Two of these carry a spray pipe below an irrigation carriage, 300 a year, in wet air. Heights count from the pipe's axis at its lowest setting.
A foot bracket takes two M8 cross bolts at 52 and 82 mm. At 1,104 and 1,206 mm, 8 mm U-bolts with legs 58.4 mm apart clamp the part to a plate that spans 1,090 to 1,220 mm. By hand it must rise 250 mm in 50 mm steps; a 6 mm spring pin in the plate, at 1,100 mm, catches it. An M8 stop screw must meet the plate's lower edge at full lift. A welded cross tube on top rests on the upper U-bolt at the lowest setting. A button box needs two M5 threads at 165 and 255 mm. If the boom snags, 370 N acts at the pipe, along the rails.

The snag decides the section. At the lower U-bolt it gives 370 N x 1,104 mm = 408 N m, so the tube's deep side lies along the rails. A 50 x 25 x 1.5 mm tube has 2,660 mm³ that way: 154 MPa, below the 210 MPa of 304. It also fits between the U-bolt's legs.

The post starts 30 mm above the pipe's axis and ends at the upper U-bolt's top edge, where the cross tube rests: 1,180 mm.

The holes for the height setting and the button box are in the inner wall, which faces the plate. Six of 7 mm, 50 mm apart, take the spring pin; they lie on the middle line, where the snag bends the tube least. An 11 mm hole takes a rivet nut for the stop screw, and two of 7 mm take those for the button box.

At the foot, the 9 mm bolt holes open to 14.5 mm in the inner wall, so sleeves can go in and keep the bolts from crushing the thin tube. It is sawn and drilled in a jig, both posts alike.

The part in build123d (millimetres):

```python
"""Post. It stands on z = 0, which lies 30 mm above the pipe's axis; its inner wall faces +X."""

from build123d import *

X = Vector(1, 0, 0)
CLEAR = {4: 4.5, 5: 5.5, 6: 6.6, 8: 9, 10: 11}
RIVET_NUT = {4: (6, 10), 5: (7, 12), 8: (11, 16)}  # hole, length
PIPE_Z = 93  # heights count from the nozzle tips, with the boom right down
RAIL_Z = PIPE_Z + 1355
TUBE = 30
TUBE_WALL = 2
TUBE_R = 3
BEAM_W = 40
BEAM_Z = RAIL_Z - 200
PLATE_H = 130
CLAMP_Z = 51
POST_W = 25
POST_D = 50
POST_WALL = 1.5
POST_FOOT = PIPE_Z + 30
POST_TOP = BEAM_Z + CLAMP_Z + 4
POST_L = POST_TOP - POST_FOOT
LIFT = 250
INDEX_PITCH = 50
INDEX_HOLE = 7
INDEX_BELOW = 55
LIFT_STOP_Z = BEAM_Z - PLATE_H / 2 - LIFT - 6.5
FOOT_BOLT_ZS = (POST_FOOT + 22, POST_FOOT + 52)
PENDANT_Z = PIPE_Z + 210
PENDANT_BOLTS = 90
CABINET = Vector(0, 40, BEAM_Z - 320)
RACE_W = 7
TROLLEY_OUT = 25
SLEEVE = {"block": (16, 2.5, TUBE - TUBE_WALL), "shoe": (10, 1.5, TUBE - TUBE_WALL), "strap": (14, 2.5, CABINET.Y + BEAM_W / 2 - TUBE_WALL),
          "foot": (14, 2.5, POST_W - POST_WALL), "eye": (10, 1.5, POST_W - POST_WALL), "trolley": (12, 1.5, TROLLEY_OUT - RACE_W / 2)}
SLEEVE_HOLE = {name: d + 0.5 for name, (d, *_) in SLEEVE.items()}


def about(size, middle=0):
    return middle - size / 2, middle + size / 2


def rod(d, start, way, length, mode=Mode.ADD):
    with Locations(Plane(start, z_dir=way)):
        Cylinder(d / 2, length, align=(Align.CENTER, Align.CENTER, Align.MIN), mode=mode)


def bore(d, start, way, length):
    rod(d, start, way, length, Mode.SUBTRACT)


def through(d, way, *points, length=120):
    for point in points:
        bore(d, Vector(point) - way * (length / 2), way, length)


def pad(w, h, radius, plane=Plane.XY, wall=0):
    """A rectangle with round corners; with a wall, the section of a tube."""
    with BuildSketch(plane) as sketch:
        RectangleRounded(w, h, radius)
        if wall:
            RectangleRounded(w - 2 * wall, h - 2 * wall, max(radius - wall, 1), mode=Mode.SUBTRACT)
    return sketch.sketch


FOOT_HOLE_ZS = [z - POST_FOOT for z in FOOT_BOLT_ZS]
POST_HOLES = [*((SLEEVE_HOLE["foot"], z) for z in FOOT_HOLE_ZS), (RIVET_NUT[8][0], LIFT_STOP_Z - POST_FOOT),
              *((INDEX_HOLE, BEAM_Z - INDEX_BELOW - lift - POST_FOOT) for lift in range(0, LIFT + 1, INDEX_PITCH)),
              *((RIVET_NUT[5][0], z - POST_FOOT) for z in about(PENDANT_BOLTS, PENDANT_Z))]  # in the inner wall

with BuildPart() as post:
    extrude(pad(POST_W, POST_D, TUBE_R, wall=POST_WALL), POST_L)
    through(CLEAR[8], X, *[(0, 0, z) for z in FOOT_HOLE_ZS])
    for d, z in POST_HOLES:
        bore(d, (0, 0, z), X, POST_W)

result = post.part
```
